A robot welding gun has a frame of two upright side plates with a servo cylinder hung between them. This part ties the plates together at their rear edges and keeps them parallel.

- Plates: 12 mm thick, 174 mm over their outer faces; rear edges straight, 171 mm tall with 8 mm cut off at the corners.
- Each plate has three M8 threads in a vertical row, 13 mm in from the rear edge, at 53 mm pitch. The middle one is 89 mm below the top edge.
- Two 6 mm dowels per plate lie in the same row, midway between the threads. Their holes are reamed at assembly.
- The cylinder between the plates reaches to within 20 mm of their rear edges.
- Nothing may stand more than 40 mm behind those edges.
- Each plate takes up to 6.4 kN from the cylinder; this part carries only the difference between the two sides.
- It must go on after the plates are bolted up.
- 200 a year.

The plates are already fixed when this part arrives, so it is a channel that slides over them from behind and grips their outer faces. That also leaves the cylinder's space free.

Its inside width is 174.08 mm. The 0.08 mm of play lets it slide on, and 1.5 mm lead-ins at the flange mouths find the plate edges. A thick bent sheet would not hold that width, so it is milled from 6061 bar.

Flanges and web are about 12 mm thick. The flanges are 50 mm deep and lap 24 mm over the plates, which puts the screw row 11 mm from their free edge. The web's back then stands 26 mm behind the plates, inside the 40 allowed.

Holes of 9 mm clear the M8 screws, and the 6 mm dowels fix the position that the clearance leaves open. At 171 mm long, the channel grips the plates along nearly the whole rear edge. Its free corners are cut off at 13 mm.

The part in CadQuery (millimetres):

```python
"""Rear channel, built lying down: x runs up the gun from the middle screws, y across the plates, z rearward from the web's back."""

import cadquery as cq

PLATE = 12
INNER = 75  # from the middle to a side plate
OUTER = INNER + PLATE
CHANNEL_PITCH, CHANNEL_EDGE, CHANNEL_CORNER = 53, 11, 13
CHANNEL_PLAY, CHANNEL_LEAD = 0.08, 1.5
REAR_LONG = 171
REAR_DEEP = 50
REAR_WEB = 12


def both_edges(edge):
    return edge + [(-y, z) for y, z in reversed(edge)]


CHANNEL_BOLTS, CHANNEL_DOWELS = (-CHANNEL_PITCH, 0, CHANNEL_PITCH), (-CHANNEL_PITCH / 2, CHANNEL_PITCH / 2)


def channel_side(long, deep):
    return [(-long / 2, 0), (-long / 2, CHANNEL_CORNER - deep), (CHANNEL_CORNER - long / 2, -deep),
            (long / 2 - CHANNEL_CORNER, -deep), (long / 2, CHANNEL_CORNER - deep), (long / 2, 0)]


def channel_holes(room, deep):
    flanges = cq.Workplane("XZ", origin=(0, 0, CHANNEL_EDGE - deep))
    screws = flanges.pushPoints([(s, 0) for s in CHANNEL_BOLTS]).circle(9 / 2).extrude(room + PLATE, both=True)
    dowels = flanges.pushPoints([(s, 0) for s in CHANNEL_DOWELS]).circle(6 / 2).extrude(room + PLATE, both=True)
    return screws, dowels


def channel(long, room, deep, web):
    """A channel whose flanges grip two plates from outside; its back lies on z = 0."""
    half = room + CHANNEL_PLAY / 2
    gap = (
        cq.Workplane("YZ")
        .polyline(both_edges([(half + CHANNEL_LEAD, -deep), (half, CHANNEL_LEAD - deep), (half, -web)]))
        .close()
        .extrude(long, both=True)
    )
    return (
        cq.Workplane("XZ")
        .polyline(channel_side(long, deep))
        .close()
        .extrude(room + PLATE, both=True)
        .cut(gap)
    )


screws, dowels = channel_holes(OUTER, REAR_DEEP)

result = channel(REAR_LONG, OUTER, REAR_DEEP, REAR_WEB).cut(screws).cut(dowels)
```
